- Turns a micro servo's arm and its position sensor. Datum: the wheel's underside, Z 0.
- Driver: nylon, 9 teeth, module 0.2, 20°, shift +0.3, centre distance 3.0 toward −X, teeth to Z 2.08. Ratio 21:9.
- Sensor shaft: Ø0.7, flat 0.22 from its axis and facing +X at mid-travel, reaching Z 2.5. The gear must slide on it without slack.
- Nylon cover: Ø3.03 bore to the lid at Z 3.63; thrust face Z 2.37. A washer lies 0.07 below the gear. Push or pull: 10 N.
- Stop shoulders at ±90° from +X, Z 2.37 to 3.13. Travel: 70° each way.
- Arm: 25-tooth socket, Ø2.97, from Z 3.93 to 5.33; Ø1.75 hole above.
- Arm screw Ø1.0, threads between Z 3.93 and the gear's top.
- Wheel room: radius 2.43 up to Z 2.37. Lug room above it: radius 2.2 up to Z 3.13.
- 7.4 mN·m rated, 11.3 stalled. 300,000 a year; tools without slides.

Acetal slides well on both the nylon driver and the nylon bore, and yields only at about 65 MPa. The 21-tooth wheel is 2.15 thick. One tooth loaded at its tip bends with about 35 MPa at rated torque and 54 at stall.

Above the wheel, a Ø3.5 shoulder at Z 2.30 leaves 0.07 to the thrust face. A Ø3.0 journal follows, then a 25-tooth spline of Ø2.99, so the arm pushes on 0.02 tight. A Ø1.7 tip holds a Ø0.8 bore, 3.0 deep, in which the screw cuts its thread.

The stop lug is 40° wide, since shoulders 180° apart then leave 70° each way. It runs down through two tooth gaps. These face away from the driver and never mesh, and filling them removes an undercut, so the gear leaves a straight tool.

The flatted bore is 0.02 oversize and slides. Two short ribs near its end press on the flat and take out the slack the sensor would otherwise see.

CAD program (build123d, mm):

```python
"""Output gear."""

import math
from build123d import *

FOOT = (Align.CENTER, Align.CENTER, Align.MIN)
HEAD = (Align.CENTER, Align.CENTER, Align.MAX)


def polar(centre, radius, angle):
    return (centre[0] + radius * math.cos(math.radians(angle)), centre[1] + radius * math.sin(math.radians(angle)))


TOP_H = 5.6
LEAD_IN = 0.1  # chamfer at bores and spigots
EDGE_R = 0.1
SLIP = 0.02
GAP = 0.05
CRUSH_RIB_R = 0.1
MESHES = [(0.15, 9, 20), (0.15, 9, 30), (0.15, 10, 30), (0.15, 11, 29), (0.2, 9, 21)]
PRESSURE_ANGLE, SHIFT = 20, 0.3  # the pinions' profile shift; the wheels take its negative
PINION_ADDENDUM, WHEEL_ADDENDUM, TIP_CLEARANCE, ROOT_RISE, BACKLASH = 1.0, 1.05, 0.2, 0.75, 0.1  # in modules
WHEEL_T = [0.7, 0.6, 0.7, 1.5, 2.15]
GEAR_GAP = 0.25
SEAT_H = 0.15
WELL_D, WELL_DEPTH, WELL_R = 0.5, 0.2, [0.8, 1.3, 1.35, 1.3, 1.2]  # a well in each wheel's face sinks the gate's scar
DECK_Z = -1.8
LEVELS = [DECK_Z + SEAT_H + sum(WHEEL_T[1:k + 1]) + k * GEAR_GAP for k in range(4)]
WHEEL_Z = [LEVELS[1], *LEVELS]
OUTPUT_FLOAT = 0.07  # each way from the middle: a push lands on the washer, a pull on the cover's thrust face
OUTPUT_Z = WHEEL_Z[4] + OUTPUT_FLOAT
SPLINE_D, SPLINE_ROOT_D, SPLINE_TEETH, SPLINE_H = 3.0, 2.78, 25, 1.7
SPLINE_UNDER = 0.01  # the teeth lie just inside the journal
TIP_D, TIP_H = 1.7, 0.7
TIP_BORE_D, TIP_BORE_DEPTH = 0.8, 3.0
THRUST_D, THRUST_H = 3.5, 0.15
LUG_R = 2.05
LUG_ANGLE = 40
LUG_H = 0.8
POT_SHAFT_D = 0.7
POT_FLAT = 0.22
POT_GRIP, FLAT_RUN_ON, SLIDE_RIB, SLIDE_RIB_L = 2.5, 0.3, 0.02, 0.5


def level(z):
    return Plane.XY.offset(z)


def gear_outline(module, teeth, shift, addendum, dedendum):
    """Involute teeth with round roots, the first on +X; each flank is two arcs through five points of the involute."""
    alpha = math.radians(PRESSURE_ANGLE)
    pitch_r = module * teeth / 2
    base_r, tip_r, root_r = pitch_r * math.cos(alpha), pitch_r + module * (addendum + shift), pitch_r - module * (dedendum - shift)
    thickness = module * (math.pi / 2 + 2 * shift * math.tan(alpha) - BACKLASH / 2)
    foot_r = root_r + module * ROOT_RISE
    start_r = max(base_r, foot_r)
    radii = [foot_r, *(start_r + share * (tip_r - start_r) for share in (0, 0.12, 0.33, 0.65, 1))]

    def half_angle(r):
        roll = math.acos(min(1, base_r / r))
        return math.degrees(thickness / (2 * pitch_r) + math.tan(alpha) - alpha - math.tan(roll) + roll)

    def flank(centre, side):
        return [polar((0, 0), r, centre + side * half_angle(r)) for r in radii]

    with BuildSketch() as outline:
        with BuildLine():
            for k in range(teeth):
                centre, following = 360 * k / teeth, 360 * (k + 1) / teeth
                rising, falling = flank(centre, -1), flank(centre, 1)
                for foot, *involute in (rising, falling):
                    if foot_r < base_r:
                        Line(foot, involute[0])
                    ThreePointArc(*involute[:3])
                    ThreePointArc(*involute[2:])
                Line(rising[-1], falling[-1])
                ThreePointArc(falling[0], polar((0, 0), root_r, (centre + following) / 2), flank(following, -1)[0])
        make_face()
    return outline.sketch


def wheel_outline(mesh):
    module, _, teeth = MESHES[mesh]
    return gear_outline(module, teeth, -SHIFT, WHEEL_ADDENDUM, PINION_ADDENDUM + TIP_CLEARANCE)


def spline_outline(play=0.0):
    """Rounded teeth and gaps of one width."""
    step = 360 / SPLINE_TEETH
    middle_d = (SPLINE_D + SPLINE_ROOT_D) / 2
    with BuildSketch() as outline:
        with BuildLine():
            for k in range(2 * SPLINE_TEETH):
                crest_d = SPLINE_ROOT_D if k % 2 else SPLINE_D
                ThreePointArc(*[polar((0, 0), (d + play) / 2, (k + part) * step / 2) for d, part in ((middle_d, -0.5), (crest_d, 0), (middle_d, 0.5))])
        make_face()
    return outline.sketch


def flatted_outline(d, flat, oversize=0.0):
    """A shaft's section, with a flat at that distance from its axis."""
    with BuildSketch() as outline:
        Circle((d + oversize) / 2)
        with Locations((flat + oversize / 2, 0)):
            Rectangle(d, d, align=(Align.MIN, Align.CENTER), mode=Mode.SUBTRACT)
    return outline.sketch


def sector_outline(radius, angle):
    with BuildSketch() as outline:
        with BuildLine():
            arc = CenterArc((0, 0), radius, -angle / 2, angle)
            Polyline(arc @ 1, (0, 0), arc @ 0)
        make_face()
    return outline.sketch


spline_z = TOP_H - OUTPUT_Z
top = spline_z + SPLINE_H + TIP_H
with BuildPart() as gear:
    extrude(wheel_outline(4), amount=WHEEL_T[4], dir=(0, 0, 1))
    Cylinder(THRUST_D / 2, WHEEL_T[4] + THRUST_H, align=FOOT)
    with BuildSketch():  # stop lug; it runs down through two tooth gaps that never mesh, so that the gear leaves its mould
        add(sector_outline(LUG_R, LUG_ANGLE))
    extrude(amount=WHEEL_T[4] + LUG_H)
    Cylinder(SPLINE_D / 2, spline_z, align=FOOT)  # journal
    with BuildSketch(level(spline_z)):
        add(spline_outline(-SPLINE_UNDER))
    extrude(amount=SPLINE_H)
    Cylinder(TIP_D / 2, top, align=FOOT)
    fillet(gear.faces().sort_by(Axis.Z)[-1].edges(), 1.5 * EDGE_R)
    with Locations((0, 0, top)):
        CounterSinkHole(TIP_BORE_D / 2, TIP_BORE_D / 2 + LEAD_IN, TIP_BORE_DEPTH)
    with Locations((WELL_R[4], 0)):
        Cone(WELL_D / 2 + GAP, WELL_D / 2, WELL_DEPTH, align=FOOT, mode=Mode.SUBTRACT)
    extrude(flatted_outline(POT_SHAFT_D, POT_FLAT, SLIP), amount=POT_GRIP + FLAT_RUN_ON, dir=(0, 0, 1), mode=Mode.SUBTRACT)  # sliding bore
    Cone(POT_SHAFT_D / 2 + LEAD_IN, POT_FLAT - GAP, 2 * LEAD_IN, align=FOOT, mode=Mode.SUBTRACT)
    with Locations((POT_FLAT - SLIDE_RIB + CRUSH_RIB_R, 0, POT_GRIP + FLAT_RUN_ON)):
        with GridLocations(0, POT_SHAFT_D / 2, 1, 2):
            Cylinder(CRUSH_RIB_R, FLAT_RUN_ON + SLIDE_RIB_L, align=HEAD)

result = gear.part
```
